- Holds an optical encoder's board and reader behind a motor's brake, and keeps brake dust off them.
- Datum: the brake's mounting face and the shaft's axis; heights run rearward, y is up.
- Brake: flange 55 mm across and 2.5 mm thick, on the axis. Its turning parts reach 26 mm high. Its leads leave downward at 8 mm.
- The mounting face has four M3 threads on a 68 mm circle, on the diagonals.
- Shaft: 10 mm across where it passes through.
- Board underside at 31.5 mm. M3 screws at (±11.5, -18.5) and (-13, 17). Two 2 mm dowels at (±11.5, -12.5) locate the reader and must be true to the axis.
- A plug is pushed by hand into a socket at (20.4, -3).
- Cables and plugs run round the outside: stay within 61 mm across, except near the four threads.
- 5,000 a year.

A cup does both jobs: it encloses the brake and puts a floor under the encoder. It centres on the brake's own flange, with a seat bored to 55.02 mm, so the reader follows the shaft's axis through few parts.

Die-cast A380 forms cup, ears and bosses in one piece at this volume. The outside is 59.6 mm across, tapered by 1 degree, and the inside tapers by 2 degrees. The room is 27 mm deep, 1 mm more than the brake needs. The 2.5 mm floor has a 12 mm hole, which leaves 1 mm round the shaft and little way for dust.

Four ears, 3 mm thick, take the screws on the diagonals. A notch 8 mm wide and 11 mm high lets the brake's leads out.

At the back only the bosses are faced, at 31.5 mm. Three are tapped M3, and two of these also hold the reamed dowel holes. The fourth has no hole: it backs the board where the plug is pushed in.

The part in CadQuery (millimetres):

```python
"""Encoder carrier."""

import math
import cadquery as cq

STOCK, LEAD_IN = 0.6, 0.3  # machining stock and lead-in chamfers
IN_DRAFT, CAST_R = 2, 1  # inside draft and root radius
M3_CLEAR = 3.4
SMALL_BOSS_R = 3.2
BRAKE_FLANGE_D = 55
DIAGONAL = 45  # brake and carrier screws lie on the diagonals
CUP_D, CUP_ROOM, CUP_FLOOR_T, CUP_HOLE = 59.6, 27, 2.5, 12
CUP_SEAT_D, CUP_SEAT_L = BRAKE_FLANGE_D + 0.02, 5.5
EAR_R, EAR_W, EAR_T = 34, 8, 3
NOTCH_W, NOTCH_L = 8, 11  # way out for the brake's leads
CUP_L = 31.5  # to the top of the board's bosses
READER_SCREWS, READER_PINS = [(-11.5, -18.5), (11.5, -18.5)], [(-11.5, -12.5), (11.5, -12.5)]
BOARD_SCREWS = READER_SCREWS + [(-13, 17)]
DOWEL_D = 2
SOCKET_AT = (20.4, -3)


def tan(angle):
    return math.tan(math.radians(angle))


def turned(*points):
    """A solid revolved about z, from (radius, z)."""
    return cq.Workplane("XZ").polyline(points).close().revolve(360, (0, 0), (0, 1))


def encoder_carrier_casting():
    floor = CUP_ROOM + CUP_FLOOR_T
    casting = (
        cq.Workplane("XY", origin=(0, 0, -STOCK))
        .circle(CUP_D / 2)
        .extrude(floor + STOCK, taper=IN_DRAFT / 2)
        .edges(">Z")
        .fillet(2 * CAST_R)
    )
    ears = (
        cq.Workplane("XY", origin=(0, 0, -STOCK))
        .polarArray(EAR_R - EAR_W / 2, DIAGONAL, 360, 4)
        .slot2D(2 * EAR_W, EAR_W)
        .extrude(EAR_T + STOCK, taper=1.5 * IN_DRAFT)
    )
    # bosses under the board's screws and dowels, and behind its socket
    reader_middles = [((s[0] + p[0]) / 2, (s[1] + p[1]) / 2) for s, p in zip(READER_SCREWS, READER_PINS)]
    reader_pitch = READER_PINS[0][1] - READER_SCREWS[0][1]
    bosses = (
        cq.Workplane("XY", origin=(0, 0, floor))
        .pushPoints(reader_middles)
        .slot2D(reader_pitch + 2 * SMALL_BOSS_R, 2 * SMALL_BOSS_R, 90)
        .pushPoints([BOARD_SCREWS[-1], SOCKET_AT])
        .circle(SMALL_BOSS_R)
        .extrude(CUP_L + STOCK - floor, taper=2 * IN_DRAFT)
    )
    casting = (
        casting.union(ears)
        .union(bosses)
        .edges(cq.selectors.BoxSelector((-25, -25, floor - 0.1), (25, 25, floor + 0.1), boundingbox=True))
        .fillet(CAST_R / 2)
    )
    mouth = CUP_SEAT_D / 2 - 0.3
    room = (
        turned((0, -STOCK), (mouth, -STOCK), (mouth - (CUP_ROOM + STOCK) * tan(IN_DRAFT), CUP_ROOM), (0, CUP_ROOM))
        .edges(">Z")
        .fillet(CAST_R)
    )
    hole = turned((0, CUP_ROOM), (CUP_HOLE / 2 + 0.3, CUP_ROOM), (CUP_HOLE / 2, floor), (0, floor))
    return casting.cut(room).cut(hole)


machined = cq.Workplane("XY").box(100, 100, CUP_L, centered=(True, True, False))
seat = turned(
    (0, 0),
    (CUP_SEAT_D / 2 + LEAD_IN, 0),
    (CUP_SEAT_D / 2, LEAD_IN),
    (CUP_SEAT_D / 2, CUP_SEAT_L),
    (0, CUP_SEAT_L),
)
notch = cq.Workplane("XY", origin=(0, -CUP_D / 2, 0)).box(NOTCH_W, 10, NOTCH_L, centered=(True, True, False))
ear_holes = cq.Workplane("XY").polarArray(EAR_R, DIAGONAL, 360, 4).circle(M3_CLEAR / 2).extrude(EAR_T)

carrier = encoder_carrier_casting().intersect(machined).cut(seat).cut(notch).cut(ear_holes)
for points, d in ((BOARD_SCREWS, 3), (READER_PINS, DOWEL_D)):
    carrier = (
        carrier.faces(">Z")
        .workplane(origin=(0, 0, CUP_L))
        .pushPoints(points)
        .cskHole(d, d + 2 * LEAD_IN, 90, depth=CUP_L - CUP_ROOM)
    )

result = carrier
```
